The last drive of a robot arm needs a housing on the end of the wrist, where coolant splashes. Take the wrist's end face as datum: it is 130 mm across, with a 94 mm bore and twelve M4 threads on a 102 mm circle. A 4 mm dowel stands 6 mm out of it on that circle, midway between two threads. The tool flange starts to turn 76 mm in front of it. Behind that flange come a 13 mm thick torque wheel, 108 mm across, and then the reducer, whose output face stands 21 mm above its own mounting seat.

The reducer's body is 90 mm across behind the seat. Its flange is 115 mm across and 9 thick, with twelve M4 holes on the same 102 mm circle and, opposite the wrist's dowel, a slot for a second 4 mm dowel. Its motor, up to 89 mm across, reaches back through the housing into the wrist. A 118 × 6 mm shaft seal runs on the torque wheel. The drive gives up to 204 N m. Its zero position must be found again after repairs. 500 arms a year, one housing each.

Every working surface here is round about one axis, so I turn it from 6061-T6 bar and anodise it against coolant. The length follows from the stack: the seat lies 76 − 13 − 21 = 42 mm from the wrist, and the body ends at 74 mm, leaving a 2 mm gap to the turning flange.

Reducer and wrist share one bolt circle, so the housing needs no threads. Twelve 4.5 mm holes run through its 42 mm, and one set of long M4 screws clamps reducer, housing and wrist together. At 4 kN each and friction 0.15 they grip 12 × 4,000 × 0.15 × 0.051 ≈ 367 N m, against 204.

A 3 mm high spigot centres it in the wrist's bore, and dowel holes at both ends set the angle. Flange sealant on the wrist's face keeps coolant out of that joint. The front bore is 116 mm for the reducer's flange, then 118 for the seal, which leaves a 6 mm wall. A 3 mm hole in the side takes the zero gauge.

The model, in CadQuery:

```python
"""Flange housing."""

import cadquery as cq

SEAM = 2  # gap between two links at a joint
M4_CLEAR = 4.5
SLIP, CLOSE = 0.08, 0.04  # play of a pilot in a turned or milled bore, and of one that meets a ground face
LEAD_IN = 0.5
BOLTS, FIRST_BOLT = 12, 15  # screws on every joint circle, and the angle of the first
PILOT_HIGH = 3
DOWEL_HOLE = 7
DOWEL_PLAY = 0.1  # where a pilot centres, the dowel only clocks
ZERO_HOLE, ZERO_DEEP, ZERO_BACK = 3, 4, 12  # for the mastering gauge: the holes on the two sides of a seam line up at the axis' zero
REDUCER_OD, REDUCER_PCD, REDUCER_BODY, REDUCER_FACE = 115, 102, 90, 21
SENSOR_THICK, SENSOR_DOWEL = 13, 4
SEAL_OD, SEAL_WIDE = 118, 6
FLANGE_PLAY, SEAL_STOP = 1, 0.75  # round a reducer's flange, on the diameter; the narrowest shoulder under a lip seal
J6_FACE = 160
WRIST_FACE = 84  # the wrist's end face; this and J6_FACE, where the tool flange starts, are counted from the axis about which the wrist swings
WRIST_R = 65
NOSE_PILOT = 94
HOUSING_LONG = J6_FACE - SEAM - WRIST_FACE


def chamfered(points):
    """The outline (r, z) of a turned section; a third number breaks that corner."""
    out = []
    for before, point, after in zip([points[-1], *points], points, [*points[1:], points[0]]):
        here = cq.Vector(*point[:2])
        ends = [here + (cq.Vector(*p[:2]) - here).normalized() * point[2] for p in (before, after)] if len(point) > 2 else [here]
        out += [(p.x, p.y) for p in ends]
    return out


seat = HOUSING_LONG - (REDUCER_FACE + SENSOR_THICK - SEAM)
bore = (REDUCER_BODY + CLOSE) / 2
pilot = (NOSE_PILOT - SLIP) / 2
room = min(REDUCER_OD + FLANGE_PLAY, SEAL_OD - 2 * SEAL_STOP) / 2
seal = SEAL_OD / 2
seal_seat = HOUSING_LONG - SEAL_WIDE

section = [
    (bore, -PILOT_HIGH, 0.3),
    (pilot, -PILOT_HIGH, LEAD_IN),
    (pilot, 0),
    (WRIST_R, 0, LEAD_IN),
    (WRIST_R, HOUSING_LONG, 2),
    (seal, HOUSING_LONG, LEAD_IN),
    (seal, seal_seat),
    (room, seal_seat),
    (room, seat),
    (bore, seat, LEAD_IN),
]

housing = cq.Workplane("XZ").polyline(chamfered(section)).close().revolve(360, (0, 0, 0), (0, 1, 0))

bolt_holes = (
    cq.Workplane("XY")
    .polarArray(REDUCER_PCD / 2, FIRST_BOLT, 360, BOLTS)
    .circle(M4_CLEAR / 2)
    .extrude(HOUSING_LONG)
)

# Where a dowel clocks the housing on the wrist
end_dowel = (
    cq.Workplane("XY", origin=(REDUCER_PCD / 2, 0, 0))
    .circle((SENSOR_DOWEL + DOWEL_PLAY) / 2)
    .extrude(DOWEL_HOLE)
)

# Where a dowel clocks the reducer on its seat
housing_dowel = (
    cq.Workplane("XY", origin=(-REDUCER_PCD / 2, 0, seat))
    .circle(SENSOR_DOWEL / 2)
    .extrude(-DOWEL_HOLE)
)

# The mastering hole, started outside the curved skin
housing_zero = (
    cq.Workplane("YZ", origin=(-WRIST_R - 1, 0, HOUSING_LONG - ZERO_BACK))
    .circle(ZERO_HOLE / 2)
    .extrude(ZERO_DEEP + 1)
)

result = housing.cut(bolt_holes).cut(end_dowel).cut(housing_dowel).cut(housing_zero)
```
